- Carries one drive wheel of a mobile robot and takes its torque from a gearmotor, whose own shaft must bear no weight.
- All positions run outward from the gearmotor's flange.
- Gearmotor: 12 mm shaft to 21 mm, with a 4 mm key; its pilot fills the housing's 30 mm bore to 3 mm.
- Two bearings, 15 x 35 x 11 mm, at 27 to 38 and 44 to 55 mm, with a spacer between them.
- A sleeve, bore 15 mm, from 55 to 67 mm.
- Wheel hub, bore 15 mm, from 67 to 97 mm, with a 5 x 5 x 20 mm key. An M6 screw and washer close the end.
- Load: 319 N at the tread's middle, 70 mm out, and up to 191 N sideways at the tread, 75 mm from the axis. Torque: 8 N m peak. Speed: 64 rpm.
- 100 a year.

At the outer bearing's middle the wheel bends the axle by 319 x 20.5 = 6.5 N m, and the side load adds 191 x 75 = 14.3 N m. On 15 mm that is 63 MPa, low for C45, so the bearings' own bore is thick enough, and one diameter runs through to the hub.

Inboard, a 21 mm collar from 4 to 27 mm gives the first bearing its shoulder and stays 1 mm clear of the gearmotor's pilot. Its 12 mm bore, 18 mm deep, takes the shaft, and a 4 mm slot takes the key. The slot opens the tube, so I check it as a slit one: 3 x 8,000 / (48 x 4.5²) = 25 MPa, low for C45.

The axle ends at 96 mm, 1 mm inside the hub, so the end screw clamps hub, sleeve, spacer and inner rings against the shoulder. The wheel's keyseat is 3 mm deep. The axle is turned from both ends, both keyways are milled, and the bearing seat is ground. A black finish adds almost no thickness.

The model, in build123d:

```python
"""Axle."""

import math
from build123d import *

MOTOR_SHAFT, MOTOR_SHAFT_L, MOTOR_KEY = 12, 21, 4
BEARING_BORE = 15
BEARING_W = 11
SHOULDER_AT = 27
SPACER_L = 6
SLEEVE_L = 12
BEARINGS_AT = (SHOULDER_AT, SHOULDER_AT + BEARING_W + SPACER_L)
CIRCLIP_AT = BEARINGS_AT[1] + BEARING_W
HUB_AT = CIRCLIP_AT + SLEEVE_L
HUB_L = 30
AXLE_FROM, AXLE_TO, AXLE_COLLAR, AXLE_BORE_L = 4, HUB_AT + HUB_L - 1, 21, 18
AXLE_PILOT_DRILL, AXLE_THREAD, AXLE_DRILL = 11.8, 17, 20
KEY_W, KEY_L, KEY_SEAT, KEY_AT = 5, 20, 3, HUB_AT + 14  # DIN 6885 A
LEAD_IN = 0.5
PITCH = {3: 0.5, 4: 0.7, 5: 0.8, 6: 1, 8: 1.25, 10: 1.5}
DRILL_POINT = 118
X, Y, Z = Vector(1, 0, 0), Vector(0, 1, 0), Vector(0, 0, 1)
UP = (Align.CENTER, Align.CENTER, Align.MIN)


def at(x, y, z, axis=Z, across=None):
    """A place whose own z lies along axis, and its own x along across."""
    return Plane((x, y, z), x_dir=across or (X if abs(axis.X) < 1e-6 else Z.cross(axis)), z_dir=axis).location


def turned(*points):
    """A solid of revolution about z, from (radius, z) corners."""
    with BuildPart(mode=Mode.PRIVATE) as solid:
        with BuildSketch(Plane.XZ):
            Polygon(*points, align=None)
        revolve(axis=Axis.Z)
    return solid.part


def point_length(d):
    return d / 2 / math.tan(math.radians(DRILL_POINT / 2))


def blind_hole(d, depth, drill, drill_depth):
    """A tapped or reamed hole down from z = 0, with the drill's run-out and point."""
    return turned((0, 0), (d / 2, 0), (d / 2, -depth), (drill / 2, -depth), (drill / 2, -drill_depth), (0, -drill_depth - point_length(drill)))


def tapped(size, depth, drill_depth):
    return blind_hole(size, depth, size - PITCH[size], drill_depth)


with BuildPart() as axle:
    with Locations((0, 0, AXLE_FROM)):
        Cylinder(AXLE_COLLAR / 2, SHOULDER_AT - AXLE_FROM, align=UP)
        Cylinder(BEARING_BORE / 2, AXLE_TO - AXLE_FROM, align=UP)
    with Locations(at(0, 0, AXLE_FROM, -Z)):
        add(blind_hole(MOTOR_SHAFT, AXLE_BORE_L, AXLE_PILOT_DRILL, AXLE_BORE_L + 1), mode=Mode.SUBTRACT)
    chamfer(axle.edges().group_by(Axis.Z)[0] + axle.edges().group_by(Axis.Z)[-1], LEAD_IN)
    with Locations((0, 0, AXLE_TO)):
        add(tapped(6, AXLE_THREAD, AXLE_DRILL), mode=Mode.SUBTRACT)
    with BuildSketch(Plane(at(0, BEARING_BORE / 2 - KEY_SEAT, KEY_AT, Y, Z))):  # seat of the wheel's key
        SlotOverall(KEY_L, KEY_W)
    with BuildSketch(Plane(at(0, 0, AXLE_FROM, Y, Z))):  # slot for the gearbox's key
        SlotOverall(2 * (MOTOR_SHAFT_L - AXLE_FROM), MOTOR_KEY)
    extrude(amount=AXLE_COLLAR, mode=Mode.SUBTRACT)

result = axle.part
```
